- Closes the rear end of a robot's chassis tub and carries the rear bumper. 50 a year.
- Datum: floor and the tub's centreline, seen from behind.
- Tub: 314 mm wide outside, 4 mm aluminium sheet, from 85 to 315 mm high, open at the end.
- A battery drawer 204 mm wide slides out through the wall, between 89 and 187 mm high.
- Two brake levers at x ±36 stand out through it and move between 238 and 266 mm high.
- For repair, the tub's four gearmotors come out through it too, plugs and levers off: each 90 × 141 mm in plan, from 105 to 282 mm high.
- A cover panel and the drawer's door, both 242 mm wide, take M4 screws at x ±113, at 100, 182, 207 and 300 mm high.
- Two bumper brackets take M6 bolts at x ±140, 280 and 298 mm high.
- Load: a person on the bumper's end puts 1.23 kN on one bracket, 141 mm behind the wall.
- Humid air with fertiliser; hands reach through.

Drawer, levers and gearmotors all need a way through, so I make one opening, 208 mm wide and up to 293 mm high. It has no sill, because the drawer runs on the tub's floor. It clears the drawer by 2 mm a side and the gearmotors by 11 mm at the top. What remains is an arch with 53 mm legs and a 22 mm top strip.

The part is laser-cut from 5 mm 5052, which welds to the tub. The thickness gives the M4 screws seven threads, so they are tapped straight into the plate. The bumper's M6 bolts go into clinch nuts.

One bracket's moment is 1230 × 0.141 = 173 N m. Its bolts sit 17 mm from the tub's side, which keeps the bending arm to the weld short. The opening's top corners have a 16 mm radius. The cut edges are broken by 0.3 mm for the hands. Powder coat follows the welding.

CAD program (CadQuery, mm):

```python
"""Rear wall."""

import cadquery as cq

SIDES = (-1, 1)
CLINCH = {3: (4.2, 6.3, 1.5), 4: (5.4, 7.9, 2), 5: (6.4, 8.7, 2), 6: (8.75, 11, 4)}  # self-clinching nuts: hole, body, height
EDGE_BREAK = 0.3  # on the cut edges that a hand meets, where a sheet is too large for the tumbler
TUB_W = 314
TUB_Z = 85
TUB_TOP = 315
WALL_T = 5
WINDOW_W = 208
WINDOW_Z = (142, 293)
WINDOW_R = 16
PANEL_SCREW_X = 113
REAR_SCREWS, DOOR_SCREWS = ([(s * PANEL_SCREW_X, z) for s in SIDES for z in heights] for heights in ((207, 300), (100, 182)))
POST_X = 140
POST_BOLTS_Z = (280, 298)
REAR_WALL_TAPS = REAR_SCREWS + DOOR_SCREWS


def rounded(w, h, r, centre):
    """A rounded plate with its outer face on y = 0."""
    return cq.Workplane("XZ").center(*centre).rect(w, h).extrude(-WALL_T).edges("|Y").fillet(r)


def wall_plate(sill, taps):
    """Its outer face lies on y = 0; heights count from the floor."""
    window = rounded(WINDOW_W, WINDOW_Z[1] - sill, WINDOW_R, (0, (WINDOW_Z[1] + sill) / 2))
    return (
        rounded(TUB_W, TUB_TOP - TUB_Z, 2, (0, (TUB_TOP + TUB_Z) / 2))
        .cut(window)
        .faces("<Y or >Y")
        .edges()
        .chamfer(EDGE_BREAK)
        .copyWorkplane(cq.Workplane("XZ"))
        .pushPoints(taps)
        .circle(4 / 2)
        .cutBlind(-WALL_T)
        .copyWorkplane(cq.Workplane("XZ"))
        .pushPoints([(s * POST_X, z) for s in SIDES for z in POST_BOLTS_Z])
        .circle(CLINCH[6][0] / 2)
        .cutBlind(-WALL_T)
    )


result = wall_plate(0, REAR_WALL_TAPS)  # it has no sill: battery and gearmotors come out here
```
